A trim panel is wanted to hide the screws on a cart's flat left side. It carries no load beyond wiping and the odd knock, and a technician must be able to pull it off.

Positions are (y, z) in mm on the flat side, front negative:
- The flat's corners: (-204, 792), (134, 854), (245, 856), (226, 278), (105, 279), (-193, 338), (-211, 356). In this order they are rounded at 48, 120, 20, 20, 120, 22 and 26.
- Screw heads, 2.2 high: y = -190 and 212, z = 384 and 744.
- Four rubber grommets, 16 across and 2 high: (-187, 690), (-191, 450), (220, 690), (212, 450). Ball studs snap into them. Each stud has a foot of 13 x 1.6 that is bonded to the panel's inside.

Keep the panel within 10 mm of the flat, so that it does not catch on door frames. Yearly need: 100.

Grommet and stud foot stack up to 2 + 1.6 = 3.6 mm, and this sets the depth. The panel is a shallow pan, 7 mm high with a 2.8 mm wall. That leaves 4.2 mm inside, so 0.6 mm stays free over the grommets and 2 mm over the screw heads.

I vacuum form it from ABS. Its outline follows the flat's corners, 3 mm inside them. The rim leans in by 1 mm for every 2 mm of height, so it releases easily, and the edge all round its face is rounded at 6 mm. The rim is trimmed 0.15 mm short, so that the studs and not the rim settle the seat.

For removal, a notch is routed into the rear rim at z = 450. It is 50 mm long and 3.8 mm deep from the flat, which stays below the panel's face. A flat tool goes in there and levers the studs out.

CAD program (CadQuery, mm):

```python
"""Left panel. The finished part is mirrored: its x is the brief's y with the sign changed, so the front is at +x; its y is the brief's z, and its z points out from the flat."""

import math
import cadquery as cq

PANEL = [(-204, 792, 48), (134, 854, 120), (245, 856, 20), (226, 278, 20), (105, 279, 120), (-193, 338, 22), (-211, 356, 26)]
COVER_PLAY = 0.15
PANEL_H, PANEL_WALL, PANEL_EDGE = 7, 2.8, 3  # the blue side panel is a shallow pan
PRY_NOTCH, PRY_AT = (30, 50, 3.8), (230, 450)  # in the panel's rear rim


def outline(corners, z):
    """A closed outline at height z from (u, v, radius) corners."""
    points = [cq.Vector(u, v) for u, v, _ in corners]
    path = cq.Workplane("XY", origin=(0, 0, z))
    for k, point in enumerate(points):
        r = corners[k][2]
        a, b = (points[k - 1] - point).normalized(), (points[(k + 1) % len(points)] - point).normalized()
        half = a.getAngle(b) / 2
        start = point + a * (r / math.tan(half))
        middle = point + (a + b).normalized() * (r / math.sin(half) - r)
        end = point + b * (r / math.tan(half))
        path = path.lineTo(start.x, start.y) if k else path.moveTo(start.x, start.y)
        path = path.threePointArc((middle.x, middle.y), (end.x, end.y))
    return path.close().val()


def inset(corners, by):
    """The clockwise outline moved inward by one distance."""
    n = len(corners)
    ways = [(cq.Vector(*corners[(i + 1) % n][:2]) - cq.Vector(*corners[i][:2])).normalized() for i in range(n)]
    moved = []
    for i, (u, v, r) in enumerate(corners):
        a, b = ways[i - 1], ways[i]
        shift = (b - a) * (by / (a.y * b.x - a.x * b.y))
        moved.append((u + shift.x, v + shift.y, r - by))
    return moved


def pan_body(bottom, wall=0.0):
    """The blue side panel as a solid from z = bottom up, before it is mirrored: x and y are the brief's y and z; with wall, the room inside."""
    slope = 0.5
    foot = PANEL_EDGE + wall * math.hypot(1, slope)
    sections = [outline(inset(PANEL, foot + z * slope), z) for z in (bottom, PANEL_H - wall)]
    body = cq.Workplane(obj=cq.Solid.makeLoft(sections, True))
    return body.faces(">Z").edges().fillet(6 - wall)


pry_notch = (
    cq.Workplane("XY")
    .box(*PRY_NOTCH, centered=(True, True, False))
    .edges("|Z")
    .fillet(6)
    .translate((*PRY_AT, 0))
)

result = (
    pan_body(COVER_PLAY)
    .cut(pan_body(-1, PANEL_WALL))
    .cut(pry_notch)
    .mirror("YZ")
)
```
